Some users of a casting robot add pneumatic valves to its turning body. They need a shelf there, which they drill to suit. Datum: the centre of a machined upright pad, about 180 wide and 74 high.
- The pad has four M8 threads, 150 mm apart across and 46 mm apart in height.
- An M10 grease plug sits in the pad, 21 mm above the centre. A hexagon key must reach it with the shelf in place.
- The valves take up 400 by 90 mm and weigh up to 10 kg.
- A fitter may lean on the front edge with 300 N.
- The shelf lives in release-agent mist. Yearly need: 100.

One bend in a laser-cut blank gives both the wall leg and the shelf, so nothing is welded. The angle is 464 mm long. Its shelf reaches 110 mm out from the pad, of which 99 mm is flat, enough for the valves.

I choose 5 mm S235. A push of 300 N on the front edge gives 300 × 0.107 = 32 N m at the wall leg. The valves' 98 N, 0.058 m out at the middle of the flat, add 6 N m. If only 150 mm of the length shares these 38 N m, the stress is 61 MPa, and S235 yields at 235. The bend has an inside radius of 6 mm.

Four 9 mm holes take the M8 screws. A 22 mm hole clears the grease plug and its key. Its rim lies only 7 mm from the bend, where bending would pull it oval, so it is drilled afterwards. The edges of both legs are broken for the fitter's hands, and the piece is painted.

The model, in OpenSCAD:

```openscad
// Valve bracket. The origin is the centre of the pad's face; +Y is up, and +Z points out from the pad.

$fn = 96;
eps = 0.01;

CLEAR_M8 = 9;

PAD_Z = 60;
PAD_POINTS = corners(150, 46);
PAD_PLUG = [0, 21];
BRACKET_L = 464;
BRACKET_T = 5;
BRACKET_R = 6;
BRACKET_TOP = 50;
BRACKET_SHELF = 110;
PLUG_WINDOW = 22;

function corners(w, h, x = 0, y = 0) =
    [for (i = [-1, 1], j = [-1, 1]) [x + i * w / 2, y + j * h / 2]];

function arc(centre, r, from, to, steps = $fn / 4) =
    [for (i = [0:steps]) let (a = from + (to - from) * i / steps)
        centre + r * [cos(a), sin(a)]];

module profile() {
    t = BRACKET_T;
    top = BRACKET_TOP;
    r = BRACKET_R;
    bend = [top - t - r, t + r];

    polygon(concat(
        [[-PAD_Z, 0]],
        arc(bend, r + t, -90, 0),
        [[top, BRACKET_SHELF], [top - t, BRACKET_SHELF]],
        arc(bend, r, 0, -90),
        [[-PAD_Z, t]]
    ));
}

module holes(points, d) {
    for (p = points)
        translate([p[0], p[1], -eps])
            cylinder(d = d, h = BRACKET_T + 2 * eps);
}

module bracket() {
    difference() {
        rotate([90, 0, 90])
            linear_extrude(height = BRACKET_L, center = true)
                profile();
        holes(PAD_POINTS, CLEAR_M8);
        holes([PAD_PLUG], PLUG_WINDOW);
    }
}

bracket();
```
